Inside the base of a kerosene lantern, a partition has to keep the fuel below apart from the combustion air above. Heights are from the ground: the surrounding shell has a bore of 105.3 mm down to about 37 mm, where its shoulder widens outward at about 33° below the horizontal, and the partition is pushed up into it from below; a removable burner cup, 27.8 mm across, comes down the centre to 51.1 mm and must close the opening there, while the burner's air plate leaves room up to 59.3 mm. A filler spout 19 mm across passes through, leaning outward 12° from the vertical on an axis that starts 41 mm out and 60.5 mm up, and 100,000 are needed a year.

The joint to the shell must be tight to kerosene for good, and the one to the burner must come apart. I draw the roof from 0.35 mm galvanised steel, which solders well.

The rim follows the shell's bore and shoulder with a 0.05 mm gap for solder. Its flange meets the shoulder, so the roof finds its own height when pushed up.

In the middle a socket is drawn up and trimmed open. Its 28 mm bore leaves the cup 0.1 mm all round, and it reaches 57.5 mm, so the cup sits more than 6 mm deep in it. That slows splashes without a seal that the user would have to remake.

Between socket and rim the roof falls at 12°, the same angle as the filler's lean. The spout therefore passes squarely, and a plain round hole of 19.1 mm fits it for soldering.

CAD program (CadQuery, mm):

```python
"""Tank roof."""

from math import atan2, copysign, cos, degrees, radians, remainder, sin, tan, tau
import cadquery as cq


def polar(radius, angle):
    return radius * cos(radians(angle)), radius * sin(radians(angle))


def shifted(rows, by):
    """The profile that runs parallel to the rows, so far to their right."""
    ways = [atan2(b[1] - a[1], b[0] - a[0]) for a, b in zip(rows, rows[1:])]
    out = []
    for (x, y, r), before, after in zip(rows, ways[:1] + ways, ways + ways[-1:]):
        half = remainder(after - before, tau) / 2
        dx, dy = polar(by / cos(half), degrees(before + half) - 90)
        out.append((x + dx, y + dy, r and r + by * copysign(1, half)))
    return out


T, PLAY = 0.35, 0.05  # sheet, and the gap of a soldered lap
THROUGH = 70  # a cut that passes right through
TANK_R = 60
STEP_R = 53
SHOULDER = [(STEP_R, 40, 0), (STEP_R, 37.5, 1), (TANK_R, 33, 11)]
ROOF_R, ROOF_FLANGE, SOCKET_R = STEP_R - T - PLAY, (55.8, 35.7, 0), 14
ROOF = [(SOCKET_R + T, 57.5, 0), (SOCKET_R + T, 49.5, 3), (ROOF_R, 41.4, 1.6),
        *shifted([*SHOULDER[:2], ROOF_FLANGE], T + PLAY)[1:]]
FILLER = cq.Location((0, -41, 60.5), (12, 0, 0))
SPOUT_R = 9.5


def bent(section, rows):
    """Straights and arcs through the rows, drawn on from the first of them."""
    for a, (x, y, r), c in zip(rows, rows[1:], rows[2:]):
        before = atan2(y - a[1], x - a[0])
        after = atan2(c[1] - y, c[0] - x)
        length = r * tan(abs(remainder(after - before, tau)) / 2)
        section = section.lineTo(
            x - length * cos(before), y - length * sin(before)
        ).tangentArcPoint(
            (x + length * cos(after), y + length * sin(after)), relative=False
        )
    return section.lineTo(*rows[-1][:2])


def between(rows, others):
    """The closed section between two profiles."""
    section = bent(cq.Workplane("XZ").moveTo(*rows[0][:2]), rows)
    section = section.lineTo(*others[-1][:2])
    return bent(section, others[::-1]).close()


def shell(rows, t=T):
    return between(rows, shifted(rows, t)).revolve(360, (0, 0, 0), (0, 1, 0))


# the flange is trimmed along the axis
trim = cq.Workplane("XY").circle(ROOF[-1][0] - T).extrude(THROUGH, both=True)
hole = cq.Workplane(cq.Plane(FILLER)).circle(SPOUT_R + PLAY).extrude(THROUGH, both=True)

result = shell(ROOF).intersect(trim).cut(hole)
```
